A 58 kg truck battery slides sideways into a tray. Something must then hold its outer end, so that it can't slide back out when the truck is struck or corners hard.

The datum lies on the tray's top, straight below the battery's end face, on the battery's centreline.

- Battery: two M8 threads in its end face, 60 apart and 60 above the tray, 16 deep.
- Tray: two M8 threads, 60 apart, 32 outboard of the end face. The tray is 6 thick.
- Force: 1 g outwards, 570 N.
- Room: the tray ends 118 outboard, where a hatch closes; the opening is 168 wide. The battery's two slide strips, 6 high with 95 between them, run out to the tray's end.
- It is fitted and removed from outside, through that hatch, with one hex key.
- One per truck, 200 trucks a year.

Two threads in an upright face and two in a flat one call for an angle. It is laser cut and folded once from 4 mm S235, then powder coated.

The worst case treats it as a free bracket: 570 N at 60 mm is 34 N m. The weakest line runs through the two 9 mm holes in the foot, where 70 of the 88 mm width remain. There the stress is 34,000 / (70 x 4² / 6) = 183 MPa, below the steel's 235. With 3 mm sheet it would be 325, and the foot would yield.

The upright is 76 high and the foot 48 long, 16 mm past each row of holes. At 88 wide, the foot lies between the slide strips. All four screws are M8 and face the open hatch or point up in front of it, so the same key reaches them. The clamp can be screwed to the battery first and go in with it.

CAD program (FreeCAD, mm):

```python
"""Battery clamp. Goes in with the battery, and is screwed to the tray through the hatch."""

import FreeCAD as App
import Part
from FreeCAD import Vector
from math import sqrt

CLAMP_T, CLAMP_PITCH, CLAMP_OUT, CLAMP_UP = 4, 60, 32, 60
CLEAR = {3: 3.4, 4: 4.5, 5: 5.5, 6: 6.6, 8: 9, 10: 11, 12: 13.5, 16: 17.5}  # ISO 273, medium
SIDES = (-1, 1)
X = Vector(1, 0, 0)
Y = Vector(0, 1, 0)
Z = Vector(0, 0, 1)


def bent(x, out, up, t, r):
    """Section at x of a sheet t thick, bent to an L with inside radius r."""
    c = r + t  # both bend arcs are centred on (c, c)
    outer = c - (r + t) / sqrt(2)
    inner = c - r / sqrt(2)
    edges = [
        Part.LineSegment(Vector(x, 0, up), Vector(x, 0, c)).toShape(),
        Part.Arc(Vector(x, 0, c), Vector(x, outer, outer), Vector(x, c, 0)).toShape(),
        Part.LineSegment(Vector(x, c, 0), Vector(x, out, 0)).toShape(),
        Part.LineSegment(Vector(x, out, 0), Vector(x, out, t)).toShape(),
        Part.LineSegment(Vector(x, out, t), Vector(x, c, t)).toShape(),
        Part.Arc(Vector(x, c, t), Vector(x, inner, inner), Vector(x, t, c)).toShape(),
        Part.LineSegment(Vector(x, t, c), Vector(x, t, up)).toShape(),
        Part.LineSegment(Vector(x, t, up), Vector(x, 0, up)).toShape(),
    ]
    return Part.Face(Part.Wire(edges))


half_width = CLAMP_PITCH / 2 + 14
section = bent(-half_width, CLAMP_OUT + 16, CLAMP_UP + 16, CLAMP_T, 5)
clamp = section.extrude(X * (2 * half_width))

for s in SIDES:
    x = s * CLAMP_PITCH / 2
    clamp = clamp.cut(Part.makeCylinder(CLEAR[8] / 2, CLAMP_T, Vector(x, CLAMP_OUT, 0), Z))
    clamp = clamp.cut(Part.makeCylinder(CLEAR[8] / 2, CLAMP_T, Vector(x, 0, CLAMP_UP), Y))

result = clamp
Part.show(result)
```
